A motor turns a capacitor's lead screw through this piece with up to 0.4 Nm in both directions. From its lower end as datum, the screw's shaft enters 6.5 mm; it is 6.33 mm in diameter and has a flat 2.5 mm from the axis. The motor's half has slots that take two radial pins of 3.02 mm diameter, 10.8 mm long and 28 mm over their tips, centred 9.5 mm above the datum. The piece carries these pins. It works in room air near warm terminals and must come off for oiling the screw. We need 1,500 a year.

The load is light, so free-cutting brass is strong enough and quick to machine. The hub is 13 mm across and 6.8 mm high, just longer than the shaft's end. An M4 set screw through its side bears on the flat and comes out for service. With a 2.5 mm tip it holds 0.4 Nm with about 320 N at the tip's edge.

Above the hub stands a rib 4.6 mm wide and 5 mm high. The 6.35 mm bore parts it into two ears, and each carries one pin. The 3 mm holes are reamed in line, so the pins press in with 0.02 mm and lie on one diameter. The ears leave 0.8 mm of brass on each side of a pin.

The pins stand 7.5 mm out of the hub. Even if one took all the torque at its tip, 29 N would bend it to only about 80 MPa.

The model, in OpenSCAD:

```openscad
// Coupling. A fork: the bore parts the rib on the hub into two ears, which carry the pins.

$fn = 96;

eps = 0.01;
EDGE = 0.3;  // edge break
SHAFT_D = 6.35;
HUB_D = 13;
HUB_H = 6.8;
EAR_W = 4.6;
EAR_H = 5;
PIN_D = 3;
PIN_H = 9.5;
PIN_ANGLE = -46;
SET_M = 4;
SET_H = 3.2;
SET_ANGLE = -94;

// The round blank, as high as the ears, with its lower rim chamfered.
module blank() {
    rotate_extrude()
        polygon([
            [0, 0],
            [HUB_D / 2 - EDGE, 0],
            [HUB_D / 2, EDGE],
            [HUB_D / 2, HUB_H + EAR_H],
            [0, HUB_H + EAR_H]
        ]);
}

// The hub's full width, with the rib across its top.
module fork_envelope() {
    translate([-HUB_D, -HUB_D, -1])
        cube([2 * HUB_D, 2 * HUB_D, HUB_H + 1]);
    translate([-HUB_D, -EAR_W / 2, 0])
        cube([2 * HUB_D, EAR_W, HUB_H + EAR_H + 1]);
}

difference() {
    intersection() {
        blank();
        fork_envelope();
    }

    // Shaft bore
    translate([0, 0, -eps])
        cylinder(d = SHAFT_D, h = HUB_H + EAR_H + 2 * eps);

    // Pin holes, through both ears
    translate([0, 0, PIN_H])
        rotate([90, 0, 90])
            cylinder(d = PIN_D, h = 2 * HUB_D, center = true);

    // Set screw hole, through one side of the hub
    rotate([0, 0, SET_ANGLE - PIN_ANGLE])
        translate([0, 0, SET_H])
            rotate([90, 0, 90])
                cylinder(d = SET_M, h = HUB_D);
}
```
